In an analytical balance this part weighs the pan's pull against a coil, at a ratio of about 10. Distances run forward from two 8 mm wide pivot strips, 11 mm either side of centre, and heights from the top of their free length; strip screws sit at 3 mm. A 6 mm wide coupling strip pulls down 3 mm behind with up to 14 N; the coil's former hangs at 31 mm and pushes with 0.3 N; a counterweight hangs at 53 mm; a null beam crosses at 61.5 mm, height 3 mm; and an M3 stop screw stands at 68.5 mm. The part passes a magnet pot's slot, 16 mm wide, from height -3 to 7 mm, and a 9 mm slot at the beam, ends before a wall at 73 mm, needs holding by two 3 mm jig pins during assembly, in frame holes 5.5 mm either side of centre at 6 mm, and joins a 6061-T6 frame, 3,000 a year.

The ratio rests on a short arm of only 3 mm, where an error of 0.03 mm is already 1%. The lever is laser-cut from 6 mm plate with 0.5 mm left on the faces for the pivot and coupling strips, and both faces are then milled in one set-up. 6061-T6 matches the frame's expansion.

A head 30 mm wide carries the pivot strips, and a 6 mm nose between them takes the coupling. The body is 12 mm wide and clears the pot's slot by 2 mm each side. Under the coil's 0.3 N it bends by 0.3 × 31³ / (3 × 69,000 × 216) = 0.0002 mm. The tail narrows to 7 mm, 1 mm clear of the sensor on each side, and a 1 mm cross hole passes the beam.

A countersink centres the coil former's screw. The 3.4 mm hole round the stop screw also catches the lever after 0.2 mm sideways. Two 3 mm holes take the jig pins.

CAD program (FreeCAD, mm):

```python
"""Lever. Forward is -y; the brief's distances start at y = 27, and its heights at z = 62."""

import FreeCAD as App
import Part
from FreeCAD import Vector

PIVOT_Y = 27
PIVOT_X = 11
COUPLING_Y = 30
LEVER_Z = 62
LEVER_T = 6
TAIL_HALF = 3.5
STOP_Y = -41.5
LEDGE_Y = -38.5
LEVER_MID, LEVER_TOP = LEVER_Z + LEVER_T / 2, LEVER_Z + LEVER_T
JIG_HOLES = [(x, PIVOT_Y - 6) for x in (-5.5, 5.5)]
JIG_D = 3
POT_Y = -4
TRIM_Y = -26
BLOCK_T = 8
SLIT_Y = LEDGE_Y + BLOCK_T / 2
SIDES = (-1, 1)
FORE = Vector(0, -1, 0)
RIGHT = Vector(1, 0, 0)
UP = Vector(0, 0, 1)
PITCH, TAP_ROOM = {2: 0.4, 3: 0.5, 4: 0.7, 6: 1}, 1.5  # ISO coarse threads; drilled depth beyond the thread


def drawn(corners, z0, z1):
    """The outline with corners (x, y) or (x, y, radius), drawn up from z0 to z1."""
    points = [Vector(c[0], c[1], z0) for c in corners]
    solid = Part.Face(Part.makePolygon(points + points[:1])).extrude(Vector(0, 0, z1 - z0))
    for x, y, r in (c for c in corners if len(c) == 3):
        middle = Vector(x, y, (z0 + z1) / 2)
        solid = solid.makeFillet(r, [e for e in solid.Edges if e.CenterOfMass.distanceToPoint(middle) < 1e-4])
    return solid


def both_sides(corners):
    """The corners of the right half, and their mirror images."""
    return corners + [(-c[0], *c[1:]) for c in reversed(corners)]


def bore(at, along, d, depth):
    return Part.makeCylinder(d / 2, depth, Vector(*at), along)


def tapped(holes):
    """Tapped holes (mouth, way in, thread, depth) with the drilled room beyond their thread."""
    return [solid for at, way, d, depth in holes for solid in (bore(at, way, d, depth), bore(at, way, d - PITCH[d], depth + TAP_ROOM))]


LEVER_TAPS = [((0, COUPLING_Y, LEVER_MID), FORE, 3, 9), *[((s * PIVOT_X, PIVOT_Y, LEVER_MID), FORE, 3, 12) for s in SIDES]]
LEVER_HOLES, SLIT_D, SINK_D = [(TRIM_Y, 3.2), (STOP_Y, 3.4)], 1, 6.72

LEVER_OUTLINE = both_sides([(TAIL_HALF, STOP_Y - 3.5, 2), (TAIL_HALF, TRIM_Y), (6, POT_Y - 6), (6, PIVOT_Y - 12, 3.5),
                            (PIVOT_X + 4, PIVOT_Y - 12, 1), (PIVOT_X + 4, PIVOT_Y), (3, PIVOT_Y), (3, COUPLING_Y)])

lever = drawn(LEVER_OUTLINE, LEVER_Z, LEVER_TOP)
lever = lever.cut(tapped(LEVER_TAPS))
lever = lever.cut([bore((0, y, LEVER_Z), UP, d, LEVER_T) for y, d in LEVER_HOLES] + [bore((x, y, LEVER_Z), UP, JIG_D, LEVER_T) for x, y in JIG_HOLES])
lever = lever.cut(bore((0, POT_Y, LEVER_Z), UP, 3.2, LEVER_T))
lever = lever.cut(Part.makeCone(SINK_D / 2, 0, SINK_D / 2, Vector(0, POT_Y, LEVER_TOP), -UP))  # ISO 10642 M3: its cone centres the coil former
lever = lever.cut(bore((-TAIL_HALF, SLIT_Y, LEVER_MID), RIGHT, SLIT_D, 2 * TAIL_HALF))  # the null sensor's beam passes here

result = lever.removeSplitter()
Part.show(result)
```
